A knee exoskeleton is bent by a fan-shaped vacuum actuator, made as two halves that meet on a plane square to the knee axis. Design the half that locates the other.

- Under -60 kPa the pair gives 2.3 N m net with the knee straight, so this half gives 1.15. At 80° the pair has 1 N m left. It must stand -75 kPa.
- It closes by 80° and springs open when vented. On a seat the leg folds it on to a stop at 90°.
- It runs round a drum of 41.4 mm and inside a housing of 79.7 mm radius. Up to 16 mm is free on this side of the joint plane.
- Its end faces lie 8 mm outside two radii 230° apart.
- Each end holds half of a metal plate, 45 x 18 x 3, centred on radius 48.8 in the joint plane, with M3 screws 9.5 and 17.5 to each side. The plate stops on 6 mm collars, 1.6 mm from the wall outside, and must seal.
- At one end air enters through an M8 stud with a 10 mm body, at the plate's centre.
- 40 a year.

It has to fold thousands of times and return by itself, so it is silicone, Shore A 50. All cells, pockets and screw channels open at the joint plane, and a two-part mould opens straight.

The half is 15 mm thick, from radius 21 to 76.5. Its rims are grooved at every second column, so the vacuum pulls on about the mean of three cells and two, 2.5 x 17 = 42.5 mm: 60 kPa x 42.5 x 15 mm = 38 N at 48.8 mm, or 1.87 N m. To give 1.15, about 62% must be left after the rubber's resistance and the drum's friction, which needs a test. Half would give only 0.93.

There are 23 columns of 10°, alternately three cells and two. Walls round the axis are 4.55 mm thick and end against the middle of the neighbour's 1.3 mm radial walls, so those bend and the column closes. Notches 2.5 mm wide and 2 deep link the cells. The skin is 1 mm.

The rubber over each plate is 2 mm thick. The collars stop it at 1.6, a squeeze of a fifth, which seals the rubber against the wall and the plate. It does not seal the screws, whose threads run through the plate into the channels behind it. So at the air end the plate must also be bonded in with silicone adhesive, and its screws go in with thread lock. Forty-six pegs, 2 x 2 mm, locate the other half for bonding.

CAD program (build123d, mm):

```python
"""Vacuum actuator half A. Z is the knee axis; the skin's outside is z = 0 and the joint plane z = 15."""

import functools
import math
from build123d import *

FAN_SPAN, COLUMN = 230, 10
FAN_R0, CELL_PITCH, CELL_ROWS = 21, 17, 3
THIN_WALL = 1.3  # stands -75 kPa without the rows of cells falling in
THICK_WALL = 3.5 * THIN_WALL
FAN_R1 = FAN_R0 + CELL_ROWS * CELL_PITCH + THICK_WALL
FAN_MID = (FAN_R0 + FAN_R1) / 2
GROOVE_W = 3.9  # the bore's grooves keep this width to their mouths, so that its ridges don't meet before the stop
FAN_HALF, FAN_SKIN, FAN_END, PASSAGE_W, PASSAGE_H = 15, 1, 8, 2.5, 4
FAN_Z = 11.5
SPLIT_Z = FAN_Z + FAN_HALF
PEG_D, PEG_H = 2, 2
INLET_THREAD = 8
INLET_WAY = 10.6
CLAMP_L = 45
CLAMP_W = 18
CLAMP_T = 3
CLAMP_DEEP = 2
COLLAR_D = 6
FAN_SCREWS = (-17.5, -9.5, 9.5, 17.5)
M3_CLEAR = 3.4
LOW = (Align.CENTER, Align.CENTER, Align.MIN)


def polar(r, angle, x=0, y=0):
    return (x + r * math.cos(math.radians(angle)), y + r * math.sin(math.radians(angle)))


def ring_sector(r0, r1, start, end):
    mid = (start + end) / 2
    with BuildSketch() as sector:
        with BuildLine():
            ThreePointArc(polar(r1, start), polar(r1, mid), polar(r1, end))
            Line(polar(r1, end), polar(r0, end))
            ThreePointArc(polar(r0, end), polar(r0, mid), polar(r0, start))
            Line(polar(r0, start), polar(r1, start))
        make_face()
    return sector.sketch


def rod(d, z0, z1, at=(0, 0), mode=Mode.ADD):
    """A cylinder along Z, added to or cut from the piece in hand."""
    with Locations((*at, z0)):
        Cylinder(d / 2, z1 - z0, align=LOW, mode=mode)


def bore(d, z0, z1, at=(0, 0)):
    rod(d, z0, z1, at, Mode.SUBTRACT)


def block(x0, x1, y0, y1, z0, z1, mode=Mode.ADD):
    with Locations((x0, y0, z0)):
        Box(x1 - x0, y1 - y0, z1 - z0, align=Align.MIN, mode=mode)


def fan_end(side, turn=0):
    """An end face of the fan (1 the thigh's, where air enters, -1 the shank's): x along the radius, z out of the rubber. Its origin is at SPLIT_Z, the joint plane's height in the whole knee; fan_half() takes FAN_Z off to bring it to this part's joint plane."""
    angle = side * FAN_SPAN / 2 + turn
    along, out = Vector(polar(1, angle)), Vector(polar(1, angle + side * 90))
    return Plane(along * FAN_MID + out * FAN_END + Vector(0, 0, SPLIT_Z), along, out)


def beside_end(side, r, off, turn=0):
    """A point at radius r along an end face, and off in front of it."""
    p = fan_end(side, turn).from_local_coords((r - FAN_MID, 0, off))
    return (p.X, p.Y)


def fan_cell(r0, r1):
    apex = THIN_WALL / 2 / math.sin(math.radians(COLUMN / 2))
    with BuildSketch() as cell:
        Polygon((apex, 0), polar(2 * FAN_R1, -COLUMN / 2, apex), polar(2 * FAN_R1, COLUMN / 2, apex), align=None)
        add(ring_sector(r0, r1, -COLUMN, COLUMN), mode=Mode.INTERSECT)
        with PolarLocations(0, 2, -COLUMN, 4 * COLUMN):  # a thin wall is left beside each groove of the bore
            Rectangle(4 * FAN_R1, GROOVE_W + 2 * THIN_WALL, mode=Mode.SUBTRACT)
        fillet([v for v in cell.vertices() if not r0 + 0.1 < math.hypot(v.X, v.Y) < r1 - 0.1], 0.5)
    return cell.sketch


def columns(offset):
    """The columns of three cells, or the offset columns of two between them."""
    count = (FAN_SPAN // COLUMN + 1) // 2 - offset
    return PolarLocations(0, count, COLUMN * (offset + 0.5) - FAN_SPAN / 2, 2 * COLUMN * count)


@functools.cache
def fan_outline():
    with BuildSketch() as outline:
        add(ring_sector(FAN_R0, FAN_R1, -FAN_SPAN / 2, FAN_SPAN / 2))
        for side in (1, -1):
            corners = [beside_end(side, r, off) for r, off in ((FAN_R0, -FAN_END), (FAN_R1, -FAN_END), (FAN_R1, 0), (FAN_R0, 0))]
            Polygon(*corners[::side], align=None)
        groove = fan_cell(FAN_R1 - CELL_PITCH / 2, FAN_R1 + 2)
        with columns(1):
            add(groove, mode=Mode.SUBTRACT)
            with Locations((FAN_R0, 0)):
                RectangleRounded(CELL_PITCH, GROOVE_W, 0.5, mode=Mode.SUBTRACT)
    return outline.sketch


@functools.cache
def fan_half():
    """Skin on z = 0, cells open toward the split plane."""
    with BuildPart() as half:
        extrude(fan_outline(), amount=FAN_HALF)
        for offset in (0, 1):
            starts = [FAN_R0 + CELL_PITCH * (row + offset / 2) for row in range(CELL_ROWS - offset)]
            cells = [fan_cell(r + THICK_WALL, r + CELL_PITCH) for r in starts]
            with BuildSketch(Plane.XY.offset(FAN_SKIN)):
                with columns(offset):
                    add(cells)
            extrude(amount=FAN_HALF, mode=Mode.SUBTRACT)
        # Air passages notch the thin walls where cells of neighbouring columns overlap
        with BuildSketch(Plane.XY.offset(FAN_HALF - PASSAGE_H / 2)):
            for k in (-1.5, -0.5, 0.5, 1.5):
                r = FAN_MID + k * CELL_PITCH / 2
                add(ring_sector(r - PASSAGE_W / 2, r + PASSAGE_W / 2, (COLUMN - FAN_SPAN) / 2, (FAN_SPAN - COLUMN) / 2))
        extrude(amount=PASSAGE_H, mode=Mode.SUBTRACT)
        # Each solid end: a pocket for the clamp plate and channels for its screws
        for side in (1, -1):
            with Locations(Pos(0, 0, -FAN_Z) * fan_end(side).location):
                block(-CLAMP_L / 2 - 0.1, CLAMP_L / 2 + 0.1, -CLAMP_W / 2, CLAMP_W / 2, -CLAMP_DEEP - CLAMP_T, -CLAMP_DEEP, Mode.SUBTRACT)
                for x in FAN_SCREWS:
                    bore(M3_CLEAR, -CLAMP_DEEP - CLAMP_T - 1, 1, (x, 0))
                    bore(COLLAR_D + 0.2, -CLAMP_DEEP, 1, (x, 0))
                if side > 0:
                    bore(INLET_THREAD, -FAN_END - 2, 1)
                    bore(INLET_WAY, -CLAMP_DEEP, 1)
    return half.part


def pegs(d):
    """One in every ridge and groove floor of both rims, so that each outside thin wall is located at both its ends."""
    with BuildSketch() as spots:
        for offset in (0, 1):
            reach = (CELL_ROWS - offset) * CELL_PITCH / 2
            with columns(offset):
                with Locations((FAN_MID - reach, 0), (FAN_MID + reach, 0)):
                    Circle(d / 2)
    return Pos(0, 0, FAN_HALF) * spots.sketch


with BuildPart() as half:
    add(fan_half())
    extrude(pegs(PEG_D), amount=PEG_H)

result = half.part
```
